A dental robot's slim forearm hides a small gear motor that rolls its front end. Design the tube that holds the motor and joins the parts before and behind it. Datum: the front shoulder, Z rearward.

- Nose in front and root behind each have a spigot 6.5 long: 2 mm plain Ø24, then M24 x 1. Outside they are Ø26.5 and Ø26.
- Motor: Ø22, 47 long, front face at Z 14.5. Behind that a tail, Ø16 and 20 long, reaches through the root's spigot into its Ø18 bore. Pilot Ø10 x 1, three M2 threads on Ø15 at 0°, 120° and 240°. The root must not touch it.
- The motor drives a spindle in the nose. An M2.5 set screw at Z 10.5, 55°, must be tightened after the nose is on.

Bending at the front is 7 Nm, roll torque 3.2 Nm at peak. It works above a patient and is wiped many times a day. 30 a year; as slim as the motor allows.

Slim and wipeable means no flanges and no outside screw heads, so the barrel is a stainless tube with a fine thread at each end. 303 turns and threads well.

Its length adds up from the motor: 14.5 mm in front, 47 mm of motor, 1 mm of gap and 6.5 mm of root spigot make 69 mm. The gap lets the root seat on its shoulder and never on the motor.

An inner wall of 2.5 mm carries the motor on three M2 screws, with a Ø10.04 hole for its pilot. Each thread has a Ø24.04 plain bore before it, which centres the spigot better than a thread would. The rear thread also takes the 3.2 Nm of roll torque, which in one direction would unscrew it. So both threads are set with medium thread lock: at 5 MPa over 4.5 mm of Ø24 thread it holds about 20 Nm.

The outside is Ø26.2 from end to end. Over each thread that leaves 1.1 mm of wall. In front, 7 Nm bends it with about 13 MPa, and at the rear even twice the 7 Nm would bend it with only 27 MPa. So neither a Ø29 bead round the rear thread nor a Ø27 middle is needed: they would make the barrel 2.8 mm and 0.8 mm too thick.

For the set screw there is a radial M2.5 hole at Z 10.5. The key goes through it, and a second set screw then plugs it.

CAD program (CadQuery, mm):

```python
"""Forearm barrel.

Here z runs forward from the elbow's axis. The front shoulder is at z = 122, so the brief's Z is 122 - z.
Angles run anticlockwise as seen from the front.
"""

import cadquery as cq

FORE_BARREL = (53, 122)
FORE_WALL = (107.5, 110)
FORE_MOTOR_PCD = 15
HUB_SCREW_AT = 1.5
HUB_SCREW = (2.5, 2.5)
FORK_FLAT = 30
FORK_TURN = 25
CLEAR = {2: 2.4, 2.5: 2.9, 3: 3.4, 4: 4.5, 5: 5.5, 6: 6.6, 8: 9}


def female_end(d, mouth, way, pitch=1):
    """A barrel's end, from its mouth inward: pilot, fine thread, run-out."""
    return [(d / 2 + 0.02, mouth), (d / 2 + 0.02, mouth + 2 * way), (d / 2, mouth + 2 * way), (d / 2, mouth + FEMALE * way),
            ((d - pitch) / 2, mouth + FEMALE * way)]


FEMALE = 7.6
RUN_OUT = 10
FORE_BARREL_PROFILE = [(13.1, FORE_BARREL[0]), (13.1, FORE_BARREL[1]), *female_end(24, FORE_BARREL[1], -1), (11.5, FORE_WALL[1]),
                       (5.02, FORE_WALL[1]), (5.02, FORE_WALL[0]), (11.1, FORE_WALL[0]), (11.1, FORE_BARREL[0] + RUN_OUT), (11.5, FORE_BARREL[0] + RUN_OUT),
                       *female_end(24, FORE_BARREL[0], 1)[::-1]]

barrel = (
    cq.Workplane("XZ")
    .polyline(FORE_BARREL_PROFILE)
    .close()
    .revolve(360, (0, 0), (0, 1))
    .faces("<Z or >Z")
    .edges()
    .chamfer(0.3)
)

motor_holes = (
    cq.Workplane("XY", origin=(0, 0, FORE_WALL[0]))
    .polarArray(FORE_MOTOR_PCD / 2, 0, 360, 3)
    .circle(CLEAR[2] / 2)
    .extrude(FORE_WALL[1] - FORE_WALL[0])
)

# plugged; it leads the key to the spindle's set screw
key_hole = (
    cq.Workplane("YZ", origin=(13.1, 0, FORE_WALL[1] + HUB_SCREW_AT))
    .circle(HUB_SCREW[0] / 2)
    .extrude(-3)
    .rotate((0, 0, 0), (0, 0, 1), FORK_TURN + FORK_FLAT)
)

result = barrel.cut(motor_holes).cut(key_hole)
```
